This housing closes the rear of a washed-down servo motor (IP67) and carries bearing, brake and resolver. 6,000 a year. Datum: front joint face, z rearward, y up.

- Stator housing: 121 bore, 8 deep, with an O-ring in the bore's own groove at z -4.95 to -2.3; outline a 130 circle with four flat pads. Four M5 tie bolts at (-37, 59), every 90°, heads seated at z 10, 7 kN each.
- Cover at z 50: spigot 116.9 x 7 with O-ring; four M4 at (32.5, 59), every 90°.
- Dowels, 3 mm, at (27.7, 61), both joints.
- Brake, 112 across: seat z 16, pilot 53, three M5 at radius 47.5, at 30/150/270°, heads at z 26; 23 N m.
- Bearing bush 53.09, z 19 to 36.2; 210 N across, 90 N rearward from a 46.6 x 39.2 spring.
- Resolver 36.8, seat z 38, rim 8 thick; three M3 at radius 22.5, same angles.
- Socket plate: two M3 at (±31, 38.5), z 40.5.
- Sockets 20 x 13 pass through at 180°.
- An M4 earth screw.

One piece must hold bearing, brake and resolver in line and seal two joints, with many bosses at different heights. At 6,000 a year that is a die casting in A380, with 0.5 mm of stock where it is turned.

A 3 mm wall at z 19 to 22 divides the brake's room from the connection room. A 62 mm hub on it holds the bush with 4.5 mm of metal round the seat, and three ribs run from the hub to the outer wall, one at each brake screw. A ledge at z 36.2 takes the wave spring.

The front spigot is 120.96 across and about 2.5 thick. The tie bolts' heads sit in open pockets from z 10 to the rear, so the die forms them without slides. A window of 18.5 x 24 lets the sockets through. Blind cored holes thin the heavy pads. The outside has 0.7° of draft. Fits, both joint faces and the earth pad stay free of paint: the stator housing and the cover are earthed through those faces.

CAD program (CadQuery, mm):

```python
"""Rear housing."""

import math
import cadquery as cq

FLANGE_T = 16
HOUSING_L = 180
REAR_L = 50
REAR_AT = FLANGE_T + HOUSING_L
WIDTH = 130
HALF = WIDTH / 2
PAD_LONG, PAD_LONG_R, PAD_LONG_BLEND = 44, 4, 2  # the side that holds a tie bolt
PAD_SHORT, PAD_SHORT_R, PAD_SHORT_BLEND = 39, 3.5, 6
TIE_XY = (-37, 59)
TIE_LUG = 10  # of the rear housing, under the bolt's head
TIE_POCKET_SIDE, TIE_POCKET_FLOOR = 30, 53
COVER_SCREW_XY = (32.5, 59)
DOWEL_XY = (27.7, 61)
DOWEL_DEEP = 7
DOWEL_PRESS_D = 2.98
CLEAR = {3: 3.4, 4: 4.5, 5: 5.5, 8: 9}  # ISO 273, medium
PITCH = {3: 0.5, 4: 0.7, 5: 0.8, 8: 1.25, 10: 1.5, 25: 1.5}
STOCK = 0.5  # on the machined faces of the die castings
DRAFT, BODY_DRAFT, ROOT_R = 2, 0.7, 1
SAVER_XY, REAR_SAVER_XY, SAVER_D, SAVER_DEEP = (20.5, 60.4), (21.5, 59.2), 5.2, 22  # cored holes in the thick pads of the die castings
CORNER_SAVER_XY, CORNER_SAVER_D = (33, 57), 7.5
LUG_SAVERS_XY, LUG_SAVER_D = [(-28.7, 57.3), (-38.5, 50.5)], 4
CORED = {4: 3.1, 5: 3.9, 10: 8}  # the leads of tapped holes
SPIGOT_L = 7
SPIGOT_PLAY = 0.04
JOINT_EDGE, RING_LEAD = 0.5, 1.4  # a chamfer; drawn out to 20 degrees where it passes the O-ring
HOUSING_JOINT_D, COVER_JOINT_D = 121, 117
SPIGOT_WALL, ROOM_TAPER = 2.5, 0.6  # the least wall; the cast room narrows from the spigot's end inward
HOUSING_ROOM_R = HOUSING_JOINT_D / 2 - SPIGOT_WALL - ROOM_TAPER
NIP = 0.15  # a clamped ring stands proud of its seat by more than its width may fall short
RIB_T = 3
BOSS_PAD_D = 9
WALL_AT, WALL_T = 19, 3  # these from the housing's joint face
FLOOR = WALL_AT + WALL_T
BRAKE_SEAT, BRAKE_BOSS_TOP = 16, 26
REAR_BEARING, REAR_BEARING_AT = (20, 47, 14, 28.6), 216  # 6204
BUSH_SEAT_D = 53
WAVE_H = 2.2
WAVE_AT = REAR_BEARING_AT + REAR_BEARING[2]
REAR_BOSS_D, REAR_BOSS_TOP, LEDGE_BORE, REAR_ROOM_R = 62, 39.5, 32.6, 57.4
LEAD_ANGLE = 180
WINDOW_FROM, WINDOW_TO, WINDOW_W, WINDOW_R = 34.5, 53, 24, 4  # in the wall; the sockets pass through it on their leads
COVER_TAP = 10.5
BRAKE_CIRCLE_R = 47.5
GUIDE_ANGLES = [60, 180, 300]  # from the leads' way
FIXING_ANGLES = [a - 30 for a in GUIDE_ANGLES]
RESOLVER_SEAT, SOCKET_PAD, EARTH_PAD = 38, 40.5, 27  # from the housing's joint face
RESOLVER_D = 36.8
RESOLVER_RIM = 8
RESOLVER_BOSS_D = 44
RIM_TOP = RESOLVER_SEAT + RESOLVER_RIM - NIP
CLAMP_ANGLES = [30, 150, 270]
CLAMP_R = 22.5
CLAMP_W = 9
SMALL_BOSS_D = 7
SMALL_TAP = 7
SOCKET_Y = 38.5
SOCKET_POST_X = 31
EARTH_R = 44
EARTH_ANGLE = -20
EARTH_FACE_D = 12
SHAFT_PLAY = 0.02


def tan(angle):
    return math.tan(math.radians(angle))


def polar(r, angle):
    return r * math.cos(math.radians(angle)), r * math.sin(math.radians(angle))


def turn(point, angle):
    """A point (x, y, ...) turned about the axis."""
    c, s = polar(1, angle)
    return (point[0] * c - point[1] * s, point[0] * s + point[1] * c, *point[2:])


def around(points, count):
    """Points repeated evenly round the axis."""
    return [turn(p, 360 * k / count) for k in range(count) for p in points]


def at(points, tool):
    """Copies of a solid at points (x, y)."""
    return cq.Workplane("XY").pushPoints(points).eachpoint(lambda loc: tool.val().moved(loc))


def rounded(path, points):
    """The face inside a closed path, rounded at those points that are (x, y, corner radius)."""
    face = cq.Face.makeFromWires(path.val())
    for x, y, radius in (p for p in points if len(p) > 2):
        corner = path.plane.toWorldCoords((x, y))
        nearest = min(face.Vertices(), key=lambda v: (v.Center() - corner).Length)
        face = face.fillet2D(radius, [nearest])
    return cq.Workplane(path.plane).add(face)


def outline(points, plane):
    """A closed outline through (x, y) or (x, y, corner radius)."""
    return rounded(plane.polyline([p[:2] for p in points]).close(), points)


def turned(points):
    """A solid turned about the axis, from (radius, z) or (radius, z, corner radius)."""
    return outline(points, cq.Workplane("XZ")).revolve(360, (0, 0, 0), (0, 1, 0))


def body_corners(pocket=False):
    """The corners of the top pad, from its short side to its long one, as (x, y, radius)."""
    short = [(PAD_SHORT, math.sqrt(HALF**2 - PAD_SHORT**2), PAD_SHORT_BLEND), (PAD_SHORT, HALF, PAD_SHORT_R)]
    step = [(-TIE_POCKET_SIDE, HALF, 2.5), (-TIE_POCKET_SIDE, TIE_POCKET_FLOOR, 3.5), (-PAD_LONG, TIE_POCKET_FLOOR, 1.8)]
    return short + (step if pocket else [(-PAD_LONG, HALF, PAD_LONG_R)]) + [(-PAD_LONG, math.sqrt(HALF**2 - PAD_LONG**2), PAD_LONG_BLEND)]


def body_outline(z, pocket=False):
    pads = [[turn(p, 90 * k) for p in body_corners(pocket)] for k in range(4)]
    path = cq.Workplane("XY", origin=(0, 0, z)).moveTo(*pads[0][0][:2])
    for pad, following in zip(pads, pads[1:] + pads[:1]):
        for x, y, _ in pad[1:]:
            path = path.lineTo(x, y)
        start, end = pad[-1], following[0]
        middle = math.atan2(start[1] + end[1], start[0] + end[0])
        path = path.threePointArc((HALF * math.cos(middle), HALF * math.sin(middle)), end[:2])
    return rounded(path.close(), sum(pads, []))


def spigot_path(d, z, way, lead=RING_LEAD, play=SPIGOT_PLAY):
    """The turned outline of a spigot, from its end back to the joint face at z."""
    r = (d - play) / 2
    return [(r - JOINT_EDGE, z + way * SPIGOT_L), (r, z + way * (SPIGOT_L - lead)), (r, z)]


def joint_cut(path):
    """What is turned off a joint face and its spigot."""
    (tip_r, tip), (_, z) = path[0], path[-1]
    beyond = tip + math.copysign(1, tip - z)
    return turned([(WIDTH, beyond), (tip_r, beyond), *path, (WIDTH, z)])


def mouth(d, z, way, lead=JOINT_EDGE):
    """The turned outline of the bore that takes a spigot, from the face at z inward."""
    return [(d / 2 + JOINT_EDGE, z), (d / 2, z + way * lead), (d / 2, z + way * (SPIGOT_L + 1))]


def bore_cut(path):
    """All inside a turned outline."""
    return turned([(0, path[0][1]), *path, (0, path[-1][1])])


def cone(d, z0, z1, draft=DRAFT):
    """A drafted round that is d across at z1 and wider at z0."""
    root = d / 2 + abs(z1 - z0) * tan(draft)
    return turned([(0, z0), (root, z0), (d / 2, z1), (0, z1)])


def pin(d, z0, z1, draft=DRAFT):
    """A core pin that is d across at its root z0."""
    return cone(d, z1, z0, -draft)


def saver(d, z0, z1, draft=DRAFT):
    """A blind core pin with a rounded tip."""
    return turned([(0, z0), (d / 2, z0), (d / 2 - abs(z1 - z0) * tan(draft), z1, 0.6), (0, z1)])


def flank(half, floor, top, draft):
    """One side of a cast boss or rib, from a foot that is sunk in the floor, round the root and up to its free edge."""
    way = math.copysign(1, top - floor)
    root, foot = half + abs(top - floor) * tan(draft), floor - way * 0.02
    return [(root + ROOT_R + 0.1, floor - way), (root + ROOT_R + 0.1, foot), (root, foot, ROOT_R), (half, top)]


def boss(d, floor, top, draft=DRAFT):
    side = flank(d / 2, floor, top, draft)
    return turned([(0, side[0][1]), *side, (0, top)])


def rib(r0, r1, floor, top):
    """A cast rib along x from r0 to r1."""
    side = flank(RIB_T / 2, floor, top, DRAFT)
    return outline(side + [(-p[0], *p[1:]) for p in side[::-1]], cq.Workplane("YZ", origin=(r0, 0, 0))).extrude(r1 - r0)


def drilled(d, z, way, deep, thread_deep=0):
    """A blind hole from the face at z with its drill point; with thread_deep, tapped to that depth."""
    core = (round(d - PITCH[d], 1) if thread_deep else d) / 2
    wall = [(d / 2, 0), (d / 2, thread_deep), (core, thread_deep)] if thread_deep else [(core, 0)]
    return turned([(r, z + way * a) for r, a in [(0, 0), *wall, (core, deep), (0, deep + core / tan(70))]])


def tap_drill_depth(d, thread_deep):
    return thread_deep + 2 * PITCH[d]


def tapped(d, z, way, thread_deep):
    return drilled(d, z, way, tap_drill_depth(d, thread_deep), thread_deep)


def through(d, z0, z1):
    return cq.Workplane("XY", origin=(0, 0, z0)).circle(d / 2).extrude(z1 - z0)


TIES, COVER_SCREWS = around([TIE_XY], 4), around([COVER_SCREW_XY], 4)
SAVERS, REAR_SAVERS = (around([(x, y), (-x, y)], 4) for x, y in (SAVER_XY, REAR_SAVER_XY))
CORNER_SAVERS, LUG_SAVERS = around([CORNER_SAVER_XY], 4), around(LUG_SAVERS_XY, 4)
EARTH_XY = polar(EARTH_R, EARTH_ANGLE)
BRAKE_BOSSES = [polar(BRAKE_CIRCLE_R, LEAD_ANGLE - a) for a in FIXING_ANGLES]
CLAMPS = [polar(CLAMP_R, a) for a in CLAMP_ANGLES]
SOCKET_SCREWS = [(side * SOCKET_POST_X, SOCKET_Y) for side in (-1, 1)]
DOWEL_DRILL_DEEP = DOWEL_DEEP + 1
WAVE_SEAT = WAVE_AT + WAVE_H - REAR_AT
RESOLVER_SEAT_R = RESOLVER_D / 2 + SHAFT_PLAY
RESOLVER_SEAT_PATH = [(RESOLVER_SEAT_R + 0.4, RIM_TOP), (RESOLVER_SEAT_R, RIM_TOP - 0.4), (RESOLVER_SEAT_R, RESOLVER_SEAT)]
REAR_SPIGOT_PATH, REAR_MOUTH_PATH = spigot_path(HOUSING_JOINT_D, 0, -1), mouth(COVER_JOINT_D, REAR_L, -1, RING_LEAD)
BUSH_SEAT_PATH = [(BUSH_SEAT_D / 2 + 0.8, BRAKE_SEAT), (BUSH_SEAT_D / 2, BRAKE_SEAT + 0.8), (BUSH_SEAT_D / 2, WAVE_SEAT)]
BRAKE_FACE_D, CLAMP_FACE_D = 2 * BRAKE_CIRCLE_R + BOSS_PAD_D + 3, 2 * CLAMP_R + CLAMP_W + 2


def window(z, grow=0):
    sketch = cq.Sketch().rect(WINDOW_TO - WINDOW_FROM + 2 * grow, WINDOW_W + 2 * grow).vertices().fillet(WINDOW_R + grow)
    return cq.Workplane("XY", origin=(*polar((WINDOW_FROM + WINDOW_TO) / 2, LEAD_ANGLE), z)).placeSketch(sketch)


def rear_housing_casting():
    joint, room, bush, hub, collar = HOUSING_JOINT_D / 2, REAR_ROOM_R, BUSH_SEAT_D / 2, REAR_BOSS_D / 2, RESOLVER_BOSS_D / 2
    seat, rim, end, ledge = BRAKE_SEAT - STOCK, RIM_TOP + STOCK, REAR_L + STOCK, LEDGE_BORE / 2
    casting = (
        body_outline(-STOCK, pocket=True).extrude(end + STOCK, taper=BODY_DRAFT)
        .union(body_outline(-STOCK).extrude(TIE_LUG + STOCK, taper=BODY_DRAFT))
        .union(turned([(0, -STOCK), (joint + 0.6, -STOCK), (joint + 0.3, -SPIGOT_L), (0, -SPIGOT_L)]))  # spigot
        .cut(turned([
            (0, -SPIGOT_L), (HOUSING_ROOM_R + ROOM_TAPER, -SPIGOT_L), (HOUSING_ROOM_R, WALL_AT, 1.5), (hub + 0.3, WALL_AT, 1.5), (hub, seat),  # brake room and seat
            (bush - 0.3, seat), (bush - 0.9, WAVE_SEAT - STOCK), (ledge, WAVE_SEAT - STOCK), (ledge + 0.15, RESOLVER_SEAT + STOCK),  # bush's seat
            (RESOLVER_SEAT_R - 0.7, RESOLVER_SEAT + STOCK), (RESOLVER_SEAT_R - 0.3, rim), (collar, rim), (collar + 0.3, REAR_BOSS_TOP, 1),  # resolver seat
            (hub, REAR_BOSS_TOP, 2), (hub + 0.6, FLOOR, 1.5), (room, FLOOR, 1.5), (room + 0.75, end), (0, end),  # connection room
        ]))
        .union(at(BRAKE_BOSSES, boss(BOSS_PAD_D + 1, WALL_AT, seat)))
        .union(at(BRAKE_BOSSES, boss(BOSS_PAD_D + 1, FLOOR, BRAKE_BOSS_TOP)))
    )
    web = rib(hub - 1, room + 1, FLOOR, BRAKE_BOSS_TOP - 1)
    for angle in FIXING_ANGLES:
        casting = casting.union(web.rotate((0, 0, 0), (0, 0, 1), LEAD_ANGLE - angle))
    return (
        casting
        .cut(at(BRAKE_BOSSES, pin(CLEAR[5] - 0.3, seat, BRAKE_BOSS_TOP, 3)))
        .union(at(CLAMPS, cone(SMALL_BOSS_D, REAR_BOSS_TOP - 1, rim)))
        .union(at(SOCKET_SCREWS, boss(SMALL_BOSS_D, FLOOR, SOCKET_PAD, 1.5)))
        .union(at([EARTH_XY], boss(BOSS_PAD_D, FLOOR, EARTH_PAD + STOCK)))
        .cut(window(WALL_AT, WALL_T * tan(5)).extrude(WALL_T, taper=5))
        .cut(at(SAVERS, saver(SAVER_D, -STOCK, SAVER_DEEP - STOCK, 1.5)))
        .cut(at(REAR_SAVERS, saver(SAVER_D, end, end - SAVER_DEEP, 1.5)))
        .cut(at(CORNER_SAVERS, saver(CORNER_SAVER_D, -STOCK, REAR_L - COVER_TAP - 3.5, 1.4)))
        .cut(at(LUG_SAVERS, saver(LUG_SAVER_D, -STOCK, TIE_LUG - 3, 3)))
        .cut(at(COVER_SCREWS, pin(CORED[4], end, end - COVER_TAP)))
        .cut(at(TIES, pin(CLEAR[5] - 0.3, -STOCK, TIE_LUG, 3)))
    )


housing = (
    rear_housing_casting()
    .cut(joint_cut(REAR_SPIGOT_PATH))
    .cut(through(BRAKE_FACE_D, 0, BRAKE_SEAT))
    .cut(bore_cut(BUSH_SEAT_PATH))
    .cut(through(2 * (2 * WIDTH) / 2, REAR_L, REAR_L + 1))
    .cut(turned([*REAR_MOUTH_PATH, (REAR_ROOM_R, REAR_MOUTH_PATH[-1][1]), (REAR_ROOM_R, REAR_L)]))
    .cut(through(CLAMP_FACE_D, RIM_TOP, REAR_L))
    .cut(bore_cut(RESOLVER_SEAT_PATH))
    .cut(at(TIES, through(CLEAR[5], 0, TIE_LUG)))
    .cut(at(BRAKE_BOSSES, through(CLEAR[5], BRAKE_SEAT, BRAKE_BOSS_TOP)))
    .cut(at(COVER_SCREWS, tapped(4, REAR_L, -1, COVER_TAP)))
    .cut(at(CLAMPS, tapped(3, RIM_TOP, -1, SMALL_TAP)))
    .cut(at(SOCKET_SCREWS, tapped(3, SOCKET_PAD, -1, SMALL_TAP)))
    .cut(at([EARTH_XY], through(EARTH_FACE_D, EARTH_PAD, EARTH_PAD + STOCK)))
    .cut(at([EARTH_XY], through(4, WALL_AT, EARTH_PAD)))
    .cut(at([DOWEL_XY], drilled(DOWEL_PRESS_D, 0, 1, DOWEL_DRILL_DEEP)))
    .cut(at([DOWEL_XY], drilled(DOWEL_PRESS_D, REAR_L, -1, DOWEL_DRILL_DEEP)))
)

result = housing
```
